- The floor between the two bays of a racing quadcopter: it ties the arm clamps together and carries the flight controller. It should be light.
- Datum: frame centre, x forward, y left.
- Below: eight posts, 5.4 mm across, with M3 threads at (±52.0, ±22.3) and (±36.8, ±28.6).
- Above: five posts, 5.2 mm across, with M2.5 threads at (67.5, ±19.8), (-24.3, ±19.8) and (-58.3, 0). They bring down 9.4 N in a hard climb.
- At full thrust each arm tilts its two posts inwards, with up to 26 N along the deck.
- Flight controller: M3 on a 30.5 mm square round the centre. Its wires come up from the bay below.
- Two side panels, 1.6 mm thick, locate in this deck with 8 mm tabs at (±18, ±24.3) that reach 2.3 mm up.
- A camera plate, 32.6 mm wide and 1.5 mm thick, is lowered through this level at x = 69.
- Yearly need: 3,000.

With only 9.4 N from above and 26 N along the sheet from each arm, lightness matters more than strength, so this is 1.5 mm phenolic laminate, routed.

The outline follows the posts. Wings spread to 70 mm over the arm clamps, and the waist between them is 49.6 mm wide. At that width the tab slots would break out of the edge, so small bosses reach y = ±26.8 there and leave about 1.4 mm outside each slot.

The nose is open back to x = 57 as a notch 33.6 mm wide, which lets the camera plate through with 0.5 mm a side. The ears beside the notch carry the front posts.

Four large windows pass the wires. Four more openings round the centre leave diagonal spokes that run to the flight controller's holes. The windows' inside corners have radii of at least 1.1 mm, so a 2 mm cutter can follow them. The tab slots have a round eye at each end, which clears the tabs' square corners.

The model, in build123d:

```python
"""Middle deck."""

from math import cos, hypot, radians, sin
from build123d import *

PLATE_T = 1.5
PANEL_T = 1.6
PLAY, END_PLAY = 0.05, 0.1  # a side, across and along every tab; slots are cut to the sheet as measured
EYE_INSET = 0.7  # cutter reliefs at the ends of their slots
M3_HOLE = 3.2
M25_HOLE = 2.7
DIAGONAL, DIAGONAL_ANGLE = 250, 53
ARM_ANGLE, ARM_REACH, BOLT_PITCH = 67.5, 80.5, 16.5
MOTOR_X, MOTOR_Y = DIAGONAL / 2 * cos(radians(DIAGONAL_ANGLE)), DIAGONAL / 2 * sin(radians(DIAGONAL_ANGLE))
QUARTERS = [(1, 1), (1, -1), (-1, -1), (-1, 1)]
SIDES = (1, -1)
ROOT_X, ROOT_Y = MOTOR_X - ARM_REACH * cos(radians(ARM_ANGLE)), MOTOR_Y - ARM_REACH * sin(radians(ARM_ANGLE))
BOLT_DX, BOLT_DY = BOLT_PITCH / 2 * sin(radians(ARM_ANGLE)), BOLT_PITCH / 2 * cos(radians(ARM_ANGLE))
ARM_BOLTS = [(sx * (ROOT_X + s * BOLT_DX), sy * (ROOT_Y - s * BOLT_DY)) for sx, sy in QUARTERS for s in SIDES]
PANEL_Y = 23.5  # inner face
PANEL_TAB_X, PANEL_TAB_L = 18, 8
WAIST_Y = 24.8
WING_TIP, WING_END = (37.2, 35.2, 1.5), (61, WAIST_Y, 6)
TAIL_SPIKE = [(-62.6, WAIST_Y, 0.5), (-58.8, 21.5, 1.1)]
DECK_WING_X, DECK_TAIL_X, DECK_BOSS_Y = 27, -63.3, 26.8
DECK_BOSS = [(25, WAIST_Y, 1.1), (23, DECK_BOSS_Y, 1), (13, DECK_BOSS_Y, 1), (11, WAIST_Y, 1.1)]  # round a panel's tab
DECK_EAR = [(57, 16.8, 1.1), (74.9, 16.8, 0.5), (72.6, WAIST_Y, 3)]
DECK_WINDOWS = [
    [(20.5, 7.8, 1.1), (47, 7.8, 1.1), (52.5, 14.4, 1.1), (35.5, 22.2, 1.1), (28.8, 15.7, 2), (20.8, 14.3, 1.1)],
    [(-21, 7.8, 1.1), (-47.3, 7.8, 1.1), (-47, 11.6, 0.5), (-53.5, 15, 1.1), (-36, 21.5, 1.1), (-30, 15.8, 2), (-23.3, 13.5, 1.1)],
]
DECK_PETAL = [(2.5, 0, 1.1), (11.5, 8.4, 1.1), (14.4, 6.9, 1.1)]  # four round the centre
CONTROLLER_HOLES = 30.5  # flight controller: M3 on a 30.5 square
LONG_POSTS = [(67.5, 19.8), (67.5, -19.8), (-24.3, 19.8), (-24.3, -19.8), (-58.3, 0)]


def flipped(points, sx=1, sy=1):
    return [(sx * x, sy * y, *rest) for x, y, *rest in points]


def whole(half, sx=1, sy=-1):
    """Half an outline and its mirror image; corners on the mirror line count once."""
    return half + [c for c in flipped(half[::-1], sx, sy) if c not in half]


def profile(corners):
    """A polygon with each corner (x, y, radius) rounded."""
    turn = sum(a[0] * b[1] - b[0] * a[1] for a, b in zip(corners, corners[1:] + corners[:1]))
    with BuildSketch() as shape:
        Polygon(*[c[:2] for c in corners[:: 1 if turn > 0 else -1]], align=None)
        for x, y, radius in corners:
            if radius:
                fillet(shape.vertices().sort_by_distance((x, y, 0))[0], radius)
    return shape.sketch


def mortises(centres, length, thickness, angle=0):
    """Slots for tabs of that section, with play; a round eye at each end clears the tab's corners."""
    between, width = length + 2 * (END_PLAY - EYE_INSET), thickness + 2 * PLAY
    with BuildSketch() as shape:
        with Locations(*[Location((x, y, 0), angle) for x, y in centres]):
            Rectangle(between, width)
            with GridLocations(between, 0, 2, 1):
                Circle(hypot(EYE_INSET, width / 2))
    return shape.sketch


flank = [WING_TIP, (DECK_WING_X, WAIST_Y, 1.1), *DECK_BOSS]
edge = [*DECK_EAR, WING_END, *flank, *flipped(flank[::-1], sx=-1), *TAIL_SPIKE, (DECK_TAIL_X, 0, 10)]
tabs = [(sx * PANEL_TAB_X, sy * (PANEL_Y + PANEL_T / 2)) for sx, sy in QUARTERS]
with BuildPart() as deck:
    extrude(profile(whole(edge)), PLATE_T)
    for window in DECK_WINDOWS:
        for side in SIDES:
            extrude(profile(flipped(window, sy=side)), PLATE_T, mode=Mode.SUBTRACT)
    for quarter in range(4):
        extrude(profile(whole(DECK_PETAL)).rotate(Axis.Z, 90 * quarter), PLATE_T, mode=Mode.SUBTRACT)
    extrude(mortises(tabs, PANEL_TAB_L, PANEL_T), PLATE_T, mode=Mode.SUBTRACT)
    with Locations(*ARM_BOLTS):
        Hole(M3_HOLE / 2)
    with GridLocations(CONTROLLER_HOLES, CONTROLLER_HOLES, 2, 2):
        Hole(M3_HOLE / 2)
    with Locations(*LONG_POSTS):
        Hole(M25_HOLE / 2)

result = deck.part
```
